This is the wall of a short air cylinder that turns a gripper frame.
- Piston: fitted with an O-ring and a guide band for a 79.4 mm bore. It is 22 mm long, travels 188.5 mm, and starts 1 mm inside the barrel's inner end.
- Inner end: stands 5 mm deep in a round pocket, bored to suit, in an aluminium block.
- Outer end: closed by a cap whose spigot enters 8 mm. The piston lands on that spigot.
- Two 8 mm tie rods, 50.9 mm from the axis, clamp cap, barrel and block together.
- Air: 1 MPa, not always clean or dry.
- Some 300 strokes a day; keep it light, since it rides on the arm.
- 160 a year.

The length adds up from the brief: 1 mm of clearance, 188.5 of travel, 22 of piston and 8 of spigot make 219.5 mm.

For the wall I take stock 6061 tube, 88.9 mm outside with a 4.76 mm wall, which gives the 79.38 mm bore. It clears the tie rods by 2.5 mm. Pressure alone would allow far less: 1 MPa x 79.4 / (2 x 4.76) = 8 MPa. The thickness is there to stand clamping and knocks, and to stay round.

The tube is faced to length, chamfered at both ends and honed inside. The 0.8 mm chamfers in the bore lead the O-rings in without nicking them. Hard anodising, 25 microns, keeps the bore from scoring and corroding in damp air. There are no threads or ports; cap and block carry those, so either end may go first.

The model, in build123d:

```python
"""Rotor barrel."""

import math
from build123d import *

def outline(corners):
    """A face through corners (x, y) or (x, y, radius)."""
    spots, ends, edges = [Vector(*c[:2]) for c in corners], [], []
    for k, corner in enumerate(corners):
        here, r = spots[k], corner[2] if len(corner) > 2 else 0
        u, v = (spots[k - 1] - here).normalized(), (spots[(k + 1) % len(spots)] - here).normalized()
        half = math.radians(u.get_angle(v)) / 2
        ends.append((here + u * (r / math.tan(half)), here + (u + v).normalized() * (r / math.sin(half) - r), here + v * (r / math.tan(half))) if r else (here,))
    for this, following in zip(ends, ends[1:] + ends[:1]):
        if len(this) == 3:
            edges.append(Edge.make_three_point_arc(*this))
        if (following[0] - this[-1]).length > 1e-6:
            edges.append(Edge.make_line(this[-1], following[0]))
    return Face(Wire(edges))


def turn(profile, on=Plane.XY, mode=Mode.ADD):
    """Revolves corners (diameter, z), (diameter, z, chamfer) or (diameter, z, 0, fillet) about the plane's normal."""
    spots, corners = [Vector(p[0] / 2, p[1]) for p in profile], []
    for k, p in enumerate(profile):
        beside = (spots[k - 1], spots[(k + 1) % len(spots)]) if len(p) == 3 else ()
        corners += [tuple(spots[k] + (q - spots[k]).normalized() * p[2])[:2] for q in beside] or [(p[0] / 2, p[1], *p[3:])]
    revolve(on.location * (Plane.XZ * outline(corners)), Axis(on.origin, on.z_dir), mode=mode)


T5 = 4.76
BRAKE_D = 88.9
BRAKE_BORE = BRAKE_D - 2 * T5
ROTATION_LIMITS = (0, 180)
MODULE = 3
TEETH = 40
PITCH_R = MODULE * TEETH / 2
ROTOR_PISTON_L = 22
ROTOR_SPIGOT = 8
ROTOR_D, ROTOR_BORE, ROTOR_STROKE = BRAKE_D, BRAKE_BORE, math.radians(ROTATION_LIMITS[1] - ROTATION_LIMITS[0]) * PITCH_R
ROTOR_L = 1 + ROTOR_STROKE + ROTOR_PISTON_L + ROTOR_SPIGOT

with BuildPart() as p:
    turn([(ROTOR_BORE, 0, 0.8), (ROTOR_D, 0, 0.5), (ROTOR_D, ROTOR_L, 0.5), (ROTOR_BORE, ROTOR_L, 0.8)])

result = p.part
```
